Inside each small rubber roller of a robot wheel, a rigid sleeve carries the tyre on two ball bearings, 7 mm across and 3 mm wide, on a 3 mm axle. Counted from the roller's middle, the bearings fill 17 to 20 mm on both sides, and washers of 5 mm diameter follow. The tyre is 40 mm long, 16 mm across in the middle and 11.4 mm at its ends, and is moulded on at curing heat. It passes 68 N along the axis and up to 93 N across it. Bearings should press in by hand tool without splitting the part. Output is 120,000 a year.

The tyre's 11.4 mm ends and the 7 mm bearings leave 2.2 mm of radius for rubber and sleeve together. I give the sleeve 9.4 mm outside, so 1 mm of rubber remains and the wall round a bearing is 1.15 mm.

A full press fit could split so thin a wall. The seat is therefore 7.1 mm wide, clear of the bearing, and six small crush ribs at 6.9 mm centre and grip it. A shoulder stops the bearing at 17 mm.

Six ring grooves, 2.6 mm wide and 0.7 mm deep, key the tyre against the 68 N. All lie within 13.8 mm of the middle, so none thins the wall over a bearing.

PA6-GF30 is stiff and stands the curing heat. The mould parts along the axis to free the grooves, and two slides form the bore. That bore is 5 mm in the middle, clear of the axle, and widens by 0.6° toward each end so the slides withdraw.

The part in FreeCAD (millimetres):

```python
"""Roller sleeve."""

import math
import FreeCAD as App
import Part
from FreeCAD import Vector

LEAD_IN = 0.4
ROLLER_L = 40
SLEEVE_D, SLEEVE_BORE, SLEEVE_DRAFT = 9.4, 5, 0.6  # the bore widens from its middle
KEYS, KEY_PITCH, KEY_W, KEY_DEPTH, KEY_FLANK = 6, 5, 2.6, 0.7, 0.2  # ring grooves that pass the drive from tyre to sleeve, 0.6 MPa at stall
ROLLER_BEARING_D, ROLLER_BEARING_W = 7, 3  # ball bearing 683
ROLLER_SEAT_D = ROLLER_BEARING_D + 0.1  # the wall stays clear of the bearing, which shoulder and washer shut in
CRUSH_RIBS, CRUSH_RIB_W, CRUSH_BORE = 6, 0.4, ROLLER_BEARING_D - 0.1  # they centre and grip it, and give by the scatter of moulding
BOTH_ENDS = (1, -1)


def turned(*corners):
    """The solid of revolution about z through corners (radius, z)."""
    points = [Vector(r, 0, z) for r, z in corners]
    face = Part.Face(Part.makePolygon(points + points[:1]))
    return face.revolve(Vector(0, 0, 0), Vector(0, 0, 1), 360)


def sleeve_outside():
    """(radius, z) from end to end, with the grooves that the rubber fills."""
    crest, root, half = SLEEVE_D / 2, SLEEVE_D / 2 - KEY_DEPTH, KEY_W / 2
    groove = [(crest, -half), (root, KEY_FLANK - half), (root, half - KEY_FLANK), (crest, half)]
    return [(crest, -ROLLER_L / 2), *((r, z + (k - (KEYS - 1) / 2) * KEY_PITCH) for k in range(KEYS) for r, z in groove), (crest, ROLLER_L / 2)]


def sleeve_bore(seat_d):
    """(radius, z) from the middle to the mouth of a bearing's seat."""
    end, shoulder = ROLLER_L / 2, ROLLER_L / 2 - ROLLER_BEARING_W
    return [(SLEEVE_BORE / 2, 0), (SLEEVE_BORE / 2 + shoulder * math.tan(math.radians(SLEEVE_DRAFT)), shoulder), (seat_d / 2, shoulder), (seat_d / 2, end)]


def crush_rib(z):
    """A rib on the +x side of a seat, upwards from z, with its root in the wall."""
    half, root = CRUSH_RIB_W / 2, seat + CRUSH_RIB_W / 4
    x = math.sqrt(rib**2 - half**2)
    crest = Part.Arc(Vector(x, -half, z), Vector(rib, 0, z), Vector(x, half, z)).toShape()
    sides = Part.makePolygon([Vector(x, half, z), Vector(root, half, z), Vector(root, -half, z), Vector(x, -half, z)])
    return Part.Face(Part.Wire([crest] + sides.Edges)).extrude(Vector(0, 0, ROLLER_BEARING_W))


end, seat, rib = ROLLER_L / 2, ROLLER_SEAT_D / 2, CRUSH_BORE / 2
inside = sleeve_bore(ROLLER_SEAT_D)
sleeve = turned(*sleeve_outside(), *inside[::-1], *((r, -z) for r, z in inside[1:]))

ribs = []
for z in (end - ROLLER_BEARING_W, -end):
    for k in range(CRUSH_RIBS):
        piece = crush_rib(z)
        piece.rotate(Vector(0, 0, 0), Vector(0, 0, 1), k * 360 / CRUSH_RIBS)
        ribs.append(piece)
sleeve = sleeve.multiFuse(ribs).removeSplitter()

for side in BOTH_ENDS:
    sleeve = sleeve.cut(Part.makeCone(seat + LEAD_IN / 2, rib - LEAD_IN / 4, 2 * LEAD_IN, Vector(0, 0, side * end), Vector(0, 0, -side)))

result = sleeve
Part.show(result)
```
